- At one corner of a mobile robot, a warning lamp must shine out diagonally and the top cover needs a fixing. The suspension moves underneath, so nothing can stand on it.
- Datum: centreline x, axle y, floor z.
- The only support is a 4 mm wall with its outer face at y −228. It ends at z 206, is open from x 238 to 258, and has clearance holes for two M5 screws at x 206 and 228, z 190. The screws come from the wall's inner side.
- Cover: underside at z 227, one M5 screw from above at (235, −299).
- Lamp board: 100 × 26, two M3 fixings 64 apart, middle at z 187. It faces 45° out through the corner, on a plane about 20 mm beyond (236, −300).
- Keep above z 155.
- Loads are light: the board, and a hand on the cover. 1,000 a year.

One strip of sheet can do both jobs if it rises past the wall's top edge to cover height, runs out to the corner and turns down again at the lamp. I use 3 mm DC01, laser cut, with both flanges bent down, then zinc plated.

The top lies at z 227, directly under the cover, and carries a pressed-in M5 nut for its screw. The wall flange is 66 wide. Both its nuts sit toward the centreline, at x 206 and 228, because the wall is open further out.

The lamp flange is bent along a line at 45° to the wall, so the board faces the corner without a wedge or second bracket. Its neck is 56 wide and spreads to 84 by 32 behind the board, where two 4.2 mm holes take pressed standoffs. The lowest edge is at z 171, 16 mm above the limit.

The model, in FreeCAD:

```python
"""Right lamp hanger."""

import math
import FreeCAD as App
import Part
from FreeCAD import Vector

SIDES = (1, -1)
CLINCH_HOLE = {4: 5.4, 5: 6.4}
CROWN = [(-14, 210.3), (25, 222), (60, 227)]  # the top cover's underside: distance in from the robot's outline, height
RIB_T = 4
BULK_Y = 224
BAY_Y = BULK_Y + RIB_T
CASTOR_X = 236
CASTOR_Y = 300
BRACKET_T, BRACKET_WEB, BRACKET_W, COVER_SCREW_OUT, LAMP_Z, LAMP_PITCH = 3, 14, 84, -2, 187, 64
HANGER_X, HANGER_NECK, HANGER_SCREWS = (196, 262), 56, [(206, 190), (228, 190)]


def castor_place(a, b, z=0):
    """At a castor's pivot, its x pointing out through the corner."""
    return App.Placement(Vector(a * CASTOR_X, b * CASTOR_Y, z),
                         App.Rotation(Vector(0, 0, 1), math.degrees(math.atan2(b, a))))


def strip(points, thickness):
    """Section of a sheet with one square bend along its middle line, with an inside radius of one thickness."""
    a, b, c = points
    u, v = (b - a).normalize(), (c - b).normalize()
    h, r = thickness / 2, thickness * 1.5
    start, end = b - u * r, b + v * r
    centre = start + v * r
    middle = (u - v).normalize()
    outer = [a - v * h, start - v * h, centre + middle * (r + h), end + u * h, c + u * h]
    inner = [a + v * h, start + v * h, centre + middle * (r - h), end - u * h, c - u * h]
    edges = [
        Part.LineSegment(outer[0], outer[1]).toShape(),
        Part.Arc(outer[1], outer[2], outer[3]).toShape(),
        Part.LineSegment(outer[3], outer[4]).toShape(),
        Part.LineSegment(outer[4], inner[4]).toShape(),
        Part.LineSegment(inner[4], inner[3]).toShape(),
        Part.Arc(inner[3], inner[2], inner[1]).toShape(),
        Part.LineSegment(inner[1], inner[0]).toShape(),
        Part.LineSegment(inner[0], outer[0]).toShape(),
    ]
    return Part.Face(Part.Wire(edges))


LAMP_HOLES = [(a * LAMP_PITCH / 2, 0) for a in SIDES]

t, top, corner, (x0, x1) = BRACKET_T, CROWN[-1][1], castor_place(1, -1), HANGER_X
y, neck = -BAY_Y - t / 2, [corner.multVec(Vector(BRACKET_WEB - 6, b * HANGER_NECK / 2, 0)) for b in SIDES]

# Flange on the bulkhead
flange = strip([Vector(x0, y, HANGER_SCREWS[0][1] - 16),
                Vector(x0, y, top - t / 2),
                Vector(x0, y - 10, top - t / 2)], t).extrude(Vector(x1 - x0, 0, 0))

# Flat top between the two bends
points = [Vector(p.x, p.y, top) for p in neck[::-1]] + [Vector(x1, y - 10, top), Vector(x0, y - 10, top)]
plate = Part.Face(Part.makePolygon(points + points[:1])).extrude(Vector(0, 0, -t))

# Web and lamp plate, drawn in the castor's frame
side = -HANGER_NECK / 2
web = strip([Vector(BRACKET_WEB - 6, side, top - t / 2),
             Vector(BRACKET_WEB, side, top - t / 2),
             Vector(BRACKET_WEB, side, LAMP_Z)], t).extrude(Vector(0, HANGER_NECK, 0))
lamp = Part.makeBox(t, BRACKET_W, 32, Vector(BRACKET_WEB - t / 2, -BRACKET_W / 2, LAMP_Z - 16))
lamp = lamp.makeFillet(4, [e for e in lamp.Edges if e.Length < t + 0.1])
lamp = lamp.cut([Part.makeCylinder(4.2 / 2, t + 2, Vector(BRACKET_WEB - t / 2 - 1, p[0], LAMP_Z + p[1]), Vector(1, 0, 0))
                 for p in LAMP_HOLES])
web = web.transformed(corner.toMatrix())
lamp = lamp.transformed(corner.toMatrix())

part = flange.multiFuse([plate, web, lamp]).removeSplitter()

# Clinch nut holes
holes = [Part.makeCylinder(CLINCH_HOLE[5] / 2, t, corner.multVec(Vector(COVER_SCREW_OUT, 0, top)), Vector(0, 0, -1))]
holes += [Part.makeCylinder(CLINCH_HOLE[5] / 2, t, Vector(px, -BAY_Y - t, pz), Vector(0, 1, 0))
          for px, pz in HANGER_SCREWS]

result = part.cut(holes).removeSplitter()
Part.show(result)
```
